This plate closes the front end of a 10 t rail cart's welded frame and frames the opening for a control drawer. Datum: the deck's underside, on the cart's centreline.

- Deck: 1,900 mm wide, its edge flush with the plate's outer face.
- Skirts: outer faces at ±942, 171 deep.
- Girder ends to cover: from 582 to 898 each side, down to 281.
- Three deck ribs, 102 deep, at 0 and ±335.
- Drawer: 480 wide, from 190 (lid screws) down to 442. It slides out through the plate.
- Drawer slides: 19 thick on each side, 53 high, centred at 415. They pass too.
- Slide rails: 8 mm plates on edge, from ±261 to ±269 and from 402 to 447 deep. Their front ends need a hold.
- Socket bracket, on the right seen from the front: a 5 mm leg on edge, from 278 to 283 and from 197 to 357 deep, whose front end needs a hold too. Its charging socket, pendant socket and aerial lie behind the plate, between the leg and 440, and must be reached from the front.
- Drawer mass: 20 kg. Indoors, with knocks.
- 60 a year.

Everything that meets this plate meets it in one plane, so one flat piece does the job: 12.7 mm S235, cut by plasma and welded in. That needs no tooling at 60 a year.

The corners reach 287 mm down and so cover the girder ends by 6 mm. In the middle the plate is 187 mm deep, which passes the drawer's lid screws with 3 mm to spare and still covers the ribs. Slanted steps join the two depths.

Two posts come down to 447 mm beside the drawer and take the slide rails. Cutting them in one piece with the plate fixes their spacing. They stand 488 mm apart, 4 mm clear of the drawer on each side. Below 385 mm their inner edges step back to ±262, so the slides pass with 3 mm beside them and 3.5 mm above. The 28 mm of post left there backs the rails' ends. The right post, out to 290 mm, also backs the socket bracket's leg, and the plate stays open beside it, from 290 to 447 mm, for the sockets.

The model, in build123d:

```python
"""Front plate. Its posts flank the drawer."""

import math
from build123d import *

HEAVY = 12.7
WIDTH = 1900
DECK_TOP = 620
UNDER = DECK_TOP - HEAVY
SKIRT_H = 171.45
SKIRT_Z = UNDER - SKIRT_H
LOBE_Z, LOBE_OUT, LOBE_IN, LOBE_R = 320, 905, 546, 15
NECK_Z, NECK_Y = 420, 447
POST_IN, POST_OUT, POST_Z, POST_NOTCH_Z = 244, 290, 160, 222
BOX_W = 480
SLIDE_T = 19
SLIDE_WAY = BOX_W / 2 + SLIDE_T + 3


def both_sides(half):
    """A closed outline from its right half."""
    return [*half, *[(-x, y) for x, y in reversed(half)]]


def near(shape, *points):
    """The corners of a sketch that lie at these points."""
    return [min(shape.vertices(), key=lambda v: math.dist((v.X, v.Y), point)) for point in points]


def end_outline(post):
    """Deep at the corners and shallow in the middle, where two posts come down."""
    half = [(WIDTH / 2, UNDER), (WIDTH / 2, SKIRT_Z), (LOBE_OUT, LOBE_Z), (LOBE_IN, LOBE_Z), (NECK_Y, NECK_Z), *post]
    with BuildSketch() as outline:
        Polygon(*both_sides([(y, z - UNDER) for y, z in reversed(half)]), align=None)
        fillet(near(outline, (LOBE_OUT, LOBE_Z - UNDER), (-LOBE_OUT, LOBE_Z - UNDER)), LOBE_R)
    return outline.sketch


post = [(POST_OUT, NECK_Z), (POST_OUT, POST_Z), (SLIDE_WAY, POST_Z), (SLIDE_WAY, POST_NOTCH_Z), (POST_IN, POST_NOTCH_Z), (POST_IN, NECK_Z)]
with BuildPart() as plate:
    extrude(end_outline(post), amount=HEAVY)

result = plate.part
```
